A rice-cutting blade hangs on pins between two push rods and lifts straight up for washing. Something must hold it down in use and let it go without tools.

Positions are from the left rod's axis at its front end face:
- rod 10 mm in diameter, with an M4 thread 9.5 deep in that face;
- the blade's lug lies 11 to 14.6 inboard, its top 6.5 above the axis, starting 8 behind the face;
- a wall stands 17 outboard.

It travels with the rod, 21 mm each way in 0.4 s, and sees only the small lift of sticky rice. It should stay on the machine while the blade is out. Wet, washed daily. Yearly need: 1,500.

A clip that swings aside can't get lost, so the keeper is an angle turning about a thumb screw in the rod's end. One leg lies on the rod's end face. The other runs 20 mm back over the rod and overlaps the lug by 3 mm.

Its underside is 6.8 above the rod's axis. That leaves 0.3 over the lug, so the blade seats on its pins and isn't clamped, and 1.8 over the rod, so the leg can turn round it. The leg reaches 14 to either side of the screw, so the same piece fits either rod. Its side edges sweep a radius of 16.3, which just passes the wall at 17. That limits the width to 28. Swung down beside the rod, the leg reaches 14 below the axis, where a pin that carries the cutting board stands 35 behind the end face. So both keepers must be swung back before the machine runs: one left hanging strikes that pin after 15 of the 21 mm.

It is cut by laser from 1.5 mm 304 and bent once. The load is slight, so stiffness in the hand and resistance to washing choose the sheet. The screw hole is 4.5.

Each rod has a keeper, for one alone would hold only the blade's left end. With 0.3 of play over a 3 mm overlap, the 210 mm blade could tip up by 0.3 / 3 x 210 = 21 at its right end, and 5.5 takes that end off its pins. Only the roller and the rice guide, 3.5 above the blade, would stop it sooner. With two, each end can lift only 0.3. The right rod has the same thread, and takes a thumb screw of its own. 1,500 machines a year need 3,000 keepers.

A wet hand turns the keeper every day, and sharp corners could cut it. So the free corners have a radius of 2, and the cut edges are deburred.

The part in CadQuery (millimetres):

```python
"""Blade keeper. A thumb screw clamps one to each push rod. It reaches over the blade's lug, and is swung aside to free it.

It is drawn where it stands on the left rod: the rod's axis meets its front end face at (-116, 74, 89).
x runs inboard from there, y back along the rod, and z up.
"""

import cadquery as cq

HOLDER_SHEET = 1.5
CLEAR = {3: 3.4, 4: 4.5, 5: 5.5, 6: 6.6}
ROD_X = 116
ROD_Z = 89
ROD_Y = (74, 245)
BLADE_HALF, BLADE_Z = 105, (88, 95.5)

top = BLADE_Z[1] + 0.3 + HOLDER_SHEET
half = ROD_X - BLADE_HALF + 3  # it overlaps the lug by 3, and is symmetrical, so that it fits either rod
back = ROD_Y[0] + 20
front = ROD_Y[0] - HOLDER_SHEET
bottom = ROD_Z - 9
bend = 2 * HOLDER_SHEET  # outer radius

keeper = (
    cq.Workplane("YZ", origin=(-ROD_X - half, 0, 0))
    .moveTo(back, top)
    .lineTo(front + bend, top)
    .tangentArcPoint((front, top - bend), relative=False)
    .lineTo(front, bottom)
    .lineTo(ROD_Y[0], bottom)
    .lineTo(ROD_Y[0], top - bend)
    .tangentArcPoint((front + bend, top - HOLDER_SHEET), relative=False)
    .lineTo(back, top - HOLDER_SHEET)
    .close()
    .extrude(2 * half)
)
# A wet hand turns it every day: the free corners are rounded, and the cut edges are deburred
keeper = keeper.edges("(>Y and |Z) or (<Z and |Y)").fillet(2)
keeper = keeper.cut(
    cq.Workplane("XZ", origin=(-ROD_X, ROD_Y[0], ROD_Z)).circle(CLEAR[4] / 2).extrude(HOLDER_SHEET)
)

result = keeper
```
